Needed: the mount that holds a hydraulic roll motor between two cheeks at the end of a subsea manipulator. Datum: the motor's axis and the seat of its flange, z toward the wrist.

- Motor: 76 mm round body, entered from below. Its flange has four 9 mm holes at x = ±40, y = ±40. Hose fittings on its sides begin at z = 40.
- Cheeks: inner faces at y = ±61. Each has two 9 mm holes at x = ±12 and two 8 mm dowels at x = ±30, standing 10 mm inward, all at z = 18.
- Thin covers close the sides at x = ±60.
- A 10 mm lead runs down to the flange at x = −44, y = −20.
- Loads: 190 N·m about the motor's axis, and 860 N across the hand, 166 mm below the dowels.
- The motor must come out for service. Sea water; one a year.

The motor's torque has to reach the cheeks without slip. Across 122 mm, 190 N·m becomes 1.6 kN on each cheek, or 0.8 kN on each dowel. The 860 N side load adds about 1.2 kN on a dowel. On 8 × 10 mm of hole that is under 30 MPa, which 6061-T6 bears easily. The dowels carry the shear, and two M8 screws a side only hold the cheeks on.

The body is a plain block, 119.6 × 122 mm and 36 mm high. Two opposite faces meet the cheeks, the other two clear the covers by 0.2 mm, and its top stays 4 mm below the hose fittings. With dowels and screws at half its height, there is metal above and below every hole.

A 76 mm bore centres the motor. A 30° lead-in helps it enter, and four M8 threads hold its flange from below. The lead has its own 13 mm hole, 3.8 mm outside the bore. For one a year the block is milled from solid.

The part in build123d (millimetres):

```python
"""Roll body. A collar between the cheeks, into which the roll motor goes from below.

The origin lies on the motor's axis, 170 above the seat of its flange: the brief's z = 0 is z = -170 here.
"""

import math
from build123d import *

BULKHEAD = 15.875  # 5/8-18 UNF, subsea bulkhead connectors
PORT = 9.73
CAVITY_THREAD = PUMP_BULKHEAD = 22  # M22 x 1.5
SPINDLE_THREAD = 45
PITCH = {3: 0.5, 4: 0.7, 5: 0.8, 6: 1, 8: 1.25, 10: 1.5, 12: 1.75, 14: 2, 16: 2, 20: 2.5, CAVITY_THREAD: 1.5, SPINDLE_THREAD: 1.5, BULKHEAD: 1.411, PORT: 0.907}
SLIP = 0.05
LEAD_IN, LEAD_IN_ANGLE = 0.8, 30  # at the mouth of the motor's bore; the angle is from the bore's axis
BOLT_SPREAD = 30
CHEEK_IN = 61
CHEEK_BOLT = 12
CHEEK_DOWEL = 8
CHEEK_DOWEL_X = 30
ROLL_HALF = 60
ROLL_RING = 36
ROLL_D = 76
ROLL_END = -170
ROLL_SCREW = 40
ROLL_LEAD = (-44, -20)
UP = (0, 0, 1)
DOWN = (0, 0, -1)
AFT = (0, 1, 0)
PORTWARD = (1, 0, 0)
SIDES = (-1, 1)
UNDER = (Align.CENTER, Align.CENTER, Align.MAX)


def at(x=0, y=0, z=0, way=UP, across=None):
    """A place whose z axis points along way, and whose x axis along across."""
    return Plane((x, y, z), x_dir=across or (AFT if abs(way[0]) > 0.9 else PORTWARD), z_dir=way).location


def outline(corners):
    """A face through corners (x, y), (x, y, radius) or (x, y, -chamfer)."""
    runs = []
    for before, corner, after in zip(corners[-1:] + corners[:-1], corners, corners[1:] + corners[:1]):
        point, size = Vector(corner[:2]), corner[2] if len(corner) > 2 else 0
        back, on = (Vector(before[:2]) - point).normalized(), (Vector(after[:2]) - point).normalized()
        half = math.acos(max(-1, min(1, back.dot(on)))) / 2
        reach = size / math.tan(half) if size > 0 else -size
        crown = point + (back + on).normalized() * (size / math.sin(half) - size) if size > 0 else None
        runs.append((point + back * reach, crown, point + on * reach))
    with BuildSketch() as face:
        with BuildLine():
            for (start, crown, end), (following, _, _) in zip(runs, runs[1:] + runs[:1]):
                if crown is not None:
                    ThreePointArc(start, crown, end)
                elif (end - start).length > 1e-6:
                    Line(start, end)
                if (following - end).length > 1e-6:
                    Line(end, following)
        make_face()
    return face.sketch


def half_section(corners):
    """The (radius, z) section of a round piece, ready to be revolved about z."""
    return Plane.XZ * outline(corners)


def windows(holes):
    """Round openings (x, y, diameter) in the open sketch."""
    for x, y, diameter in holes:
        with Locations((x, y)):
            Circle(diameter / 2, mode=Mode.SUBTRACT)


def core_size(d):
    return round((d - PITCH[d]) * 10 + 0.01) / 10


def bore(d, depth, places):
    """Plain holes, down the z axis of each place."""
    with Locations(*places):
        Cylinder(d / 2, depth, align=UNDER, mode=Mode.SUBTRACT)


def tap(d, depth, places):
    """Blind tapped holes: the thread, and the core hole with its point below it."""
    core, floor = core_size(d) / 2, depth + math.ceil(2 * PITCH[d])
    with BuildPart() as tool:
        revolve(half_section([(0, 0), (0, -floor - 0.6 * core), (core, -floor), (core, -depth), (d / 2, -depth), (d / 2, 0)]), Axis.Z)
    with Locations(*places):
        add(tool.part, mode=Mode.SUBTRACT)


def under(points, z):
    return [at(x, y, z, DOWN) for x, y in points]


def pair(middle, spread=BOLT_SPREAD):
    return middle - spread, middle + spread


def cone_length(step):
    return step / math.tan(math.radians(LEAD_IN_ANGLE))


def lead_in(diameter, places):
    with Locations(*places):
        Cone(diameter / 2, diameter / 2 + LEAD_IN, cone_length(LEAD_IN), align=UNDER, mode=Mode.SUBTRACT)


YAW_ROW = -ROLL_END - ROLL_RING / 2


def cheek_seats(z):
    """Two screws and two dowels for each cheek, in the faces that look along y."""
    row = lambda spread: [at(x, side * CHEEK_IN, z, (0, side, 0)) for side in SIDES for x in pair(0, spread)]
    tap(8, 17, row(CHEEK_BOLT))
    bore(CHEEK_DOWEL + SLIP, 11, row(CHEEK_DOWEL_X))


ROLL_BOLTS = [(i * ROLL_SCREW, j * ROLL_SCREW) for i in SIDES for j in SIDES]

with BuildPart() as body:
    with BuildSketch(Plane.XY.offset(ROLL_END)):
        RectangleRounded(2 * ROLL_HALF - 0.4, 2 * CHEEK_IN, 2)
        windows([(0, 0, ROLL_D), (*ROLL_LEAD, 13)])
    extrude(amount=ROLL_RING)
    lead_in(ROLL_D, [at(z=ROLL_END, way=DOWN)])
    tap(8, 16, under(ROLL_BOLTS, ROLL_END))
    cheek_seats(-YAW_ROW)

result = body.part
```
